The rotor of a 1.8° stepper motor has two toothed halves on a 10.02 mm shaft, with an axially magnetised ring, 30 mm across, between them; this sheet builds up both halves, which must stand 3.6° apart in their teeth. It runs at up to 2,950 rpm inside a stator bore of 32.5 mm whose teeth have a pitch of 7.2°, and bearings, fits and run-out together can put the rotor 0.052 mm off centre. The motor works in dry indoor air, and 156,000 sheets are needed a year. Each half takes 26 of them and ends, against the ring, in a separate end sheet with through holes for the last pegs.

Fifty teeth match the stator's 7.2° pitch. Torque wants the smallest gap that still runs free, so the rotor is 32.36 mm across: 0.07 mm of nominal gap, 0.063 mm at the limits of bore and rotor, against 0.052 mm of possible offset. Only grinding the finished stack on its shaft holds that.

The sheet is 0.5 mm M400-50A from a progressive die, with four half-sheared pegs that lock it to the next. The grooves are 1.25 mm wide and 1 mm deep. The 10 mm bore is a press fit on the shaft.

One shape has to serve both halves. Two 3 mm index holes lie on a line at 45°, a quarter of a tooth pitch beside a groove. Turn one half over about that line and its teeth move by half a pitch, the 3.6° wanted. Pins through the holes hold the angle during pressing.

CAD program (FreeCAD, mm):

```python
"""Rotor lamination."""

import math

import FreeCAD as App
import Part
from FreeCAD import Vector

SHEET = 0.5
BORE_D, AIR_GAP = 32.5, 0.07  # honed bore and ground rotor
ROTOR_D = BORE_D - 2 * AIR_GAP
ROTOR_TEETH = 50
TOOTH_PITCH = 360 / ROTOR_TEETH
GROOVE_W = 1.25
ROTOR_GROOVE = 1
LOCK_D, LOCK_H, ROTOR_LOCK_R, ROTOR_LOCKS = 2, 0.25, 11, 4  # half-sheared interlocks
ROTOR_BORE = 10
INDEX_D, INDEX_R, INDEX_ANGLE = 3, 10, 6.25 * TOOTH_PITCH


def polar(radius, angle, z=0):
    return Vector(radius * math.cos(math.radians(angle)), radius * math.sin(math.radians(angle)), z)


ROTOR_LOCK_PLACES = [polar(ROTOR_LOCK_R, k * 360 / ROTOR_LOCKS) for k in range(ROTOR_LOCKS)]
INDEX_PLACES = [polar(side * INDEX_R, INDEX_ANGLE) for side in (1, -1)]


def rotor_outline():
    r, w = ROTOR_D / 2, GROOVE_W / 2
    mouth = math.sqrt(r**2 - w**2)
    floor = r - ROTOR_GROOVE
    groove = [
        Vector(mouth, -w, 0),
        Vector(floor + w, -w, 0),
        Vector(floor, 0, 0),
        Vector(floor + w, w, 0),
        Vector(mouth, w, 0),
    ]
    edges = []
    for k in range(ROTOR_TEETH):
        angle = k * TOOTH_PITCH
        turn = App.Rotation(Vector(0, 0, 1), angle)
        a, b, c, d, e = [turn.multVec(p) for p in groove]
        following = App.Rotation(Vector(0, 0, 1), angle + TOOTH_PITCH).multVec(groove[0])
        edges += [
            Part.LineSegment(a, b).toShape(),
            Part.Arc(b, c, d).toShape(),
            Part.LineSegment(d, e).toShape(),
            Part.Arc(e, polar(r, angle + TOOTH_PITCH / 2), following).toShape(),
        ]
    return Part.Face(Part.Wire(edges))


outline = rotor_outline()
locks = ROTOR_LOCK_PLACES
last = False

sheet = outline.extrude(Vector(0, 0, SHEET))
holes = [Part.makeCylinder(ROTOR_BORE / 2, SHEET)]
holes += [Part.makeCylinder(INDEX_D / 2, SHEET, p) for p in INDEX_PLACES]
holes += [Part.makeCylinder(LOCK_D / 2, SHEET if last else LOCK_H, p) for p in locks]
sheet = sheet.cut(holes)
if not last:
    sheet = sheet.fuse(
        [Part.makeCylinder(LOCK_D / 2 + 0.01, LOCK_H, p + Vector(0, 0, SHEET)) for p in locks]
    )

result = sheet.removeSplitter()
Part.show(result)
```
